A centrifuge rotor has to snap on by hand, stay down at 10,000 rpm and come off without tools. One part on the drive's hub holds and turns it.

Heights start at the lower end of the hub.

- Hub: a knurled peg, 9.08 mm across and 4.5 mm long, under a body 14 mm across that rises to a shoulder at 11 mm.
- Rotor: its underside is at 9 mm and the top of its middle at 16 mm. A slot, 19.1 x 6.3 mm, runs through between them, centred on the axis. A recess in the underside, 2 mm deep, rests on the hub's shoulder.
- The rotor must be drawn down without rattle, and freed with two fingers from above.
- Torque: up to 0.1 N m, when braking.
- Room: up to 5 mm high, the part turns in a 25 mm hole and floats 1.5 mm to any side. The motor's collar lies 1 mm below it.
- It meets 70% ethanol.
- One per unit, 10,000 units a year.

Two springy tabs do all three jobs. They fill most of the slot's width and so drive the rotor: 100 N mm over two tabs at about 8.5 mm is 6 N each. Barbs reach over the slot's ends, with undersides that slope at 25 degrees. The seated rotor still bends each tab by 0.25 mm, so the slope keeps drawing it down. Spinning tightens this, since a tab of 0.3 g at 8.6 mm is flung outward with 0.0003 x 0.0086 x 1,047² = 2.8 N.

To pass the slot a barb moves in by 1.2 mm. For a tab 1.6 mm thick, 13.3 mm from its weakest section to the barb, the strain is 1.5 x 1.6 x 1.2 / 13.3² = 1.6%. Acetal bears that repeatedly. The tabs stand 8 mm above the rotor's middle for the fingers.

The 20 mm disc presses on the peg with its 9.0 mm bore. Flats on the disc let the injection mould's core reach up and form the barbs, so no slides are needed. The tabs widen toward their roots at 3 degrees a side for the same core.

The model, in FreeCAD:

```python
"""Rotor clip; z = 0 is the top of its disc, 2.5 mm above the lower end of the hub."""

import math

import FreeCAD as App
import Part
from FreeCAD import Vector

SHUT_OFF = 3  # lean of the faces on which a mould's halves shut
CORE_PEG = 9
CORE_PEG_L = 4.5
CORE_D = 14
CORE_H = 9
CLIP_D = 20
CLIP_T = 2.5
TAB_X = 9.3
TAB_LEAN = 0.12
TAB_W = 5.3
TAB_T = 1.6
TAB_H = 21.5
BARB_X, BARB_SLOPE, BARB_PRESS = 10.7, 25, 0.25  # the seated rotor still bends each tab by BARB_PRESS
HUB_H = 7
SLOT_X = 9.55


def tan(degrees):
    return math.tan(math.radians(degrees))


def rectangle(w, t, z):
    """A w by t rectangular wire, centred on the z axis."""
    x, y = w / 2, t / 2
    return Part.makePolygon([Vector(-x, -y, z), Vector(x, -y, z), Vector(x, y, z), Vector(-x, y, z), Vector(-x, -y, z)])


def rib(w, t, z0, z1, draft=0.5):
    """A rectangular rib, w by t at z0, that narrows toward z1."""
    less = 2 * abs(z1 - z0) * tan(draft)
    return Part.makeLoft([rectangle(w, t, z0), rectangle(w - less, t - less, z1)], True, True)


def on_barb(x):
    """The point of a barb's sloping underside at x, taken from the tab's root."""
    return x, CORE_H - CLIP_T + HUB_H + (x - SLOT_X - BARB_PRESS) * tan(BARB_SLOPE)


def tab_taper():
    """The width of the tabs, which grows from their barbs to their roots."""
    _, barb = on_barb(BARB_X)
    return rib(2 * CLIP_D, TAB_W, barb, 0, -SHUT_OFF).fuse(rib(2 * CLIP_D, TAB_W, barb, TAB_H))


def make_rotor_clip():
    """Two tabs drive the rotor by its slot, and their sloping barbs draw it down on the shoulder; spinning presses them outward, and so tightens it."""
    neck, (_, tip) = TAB_X + TAB_LEAN, on_barb(BARB_X)
    outline = [(TAB_X - TAB_T - 0.5, 0), (TAB_X, 0), on_barb(neck), (BARB_X, tip), (BARB_X, tip + 0.3), (neck, tip + 3.3), (neck - 0.05, TAB_H),
               (neck - TAB_T + 0.08, TAB_H), (TAB_X - TAB_T, 0.6)]
    points = [Vector(x, -TAB_W, z) for x, z in outline]
    profile = Part.Face(Part.makePolygon(points + points[:1]))
    tab = profile.extrude(Vector(0, 2 * TAB_W, 0)).common(tab_taper())

    clip = Part.makeCylinder(CLIP_D / 2, CLIP_T, Vector(0, 0, -CLIP_T))
    clip = clip.common(Part.makeBox(2 * TAB_X, 2 * CLIP_D, CLIP_T, Vector(-TAB_X, -CLIP_D, -CLIP_T)))
    clip = clip.fuse(Part.makeCylinder(CORE_D / 2 - 0.5, CORE_PEG_L - CLIP_T))
    clip = clip.cut(Part.makeCylinder(CORE_PEG / 2, CORE_PEG_L, Vector(0, 0, -CLIP_T)))
    return clip.multiFuse([tab, tab.mirror(Vector(0, 0, 0), Vector(1, 0, 0))]).removeSplitter()


result = make_rotor_clip()
Part.show(result)
```
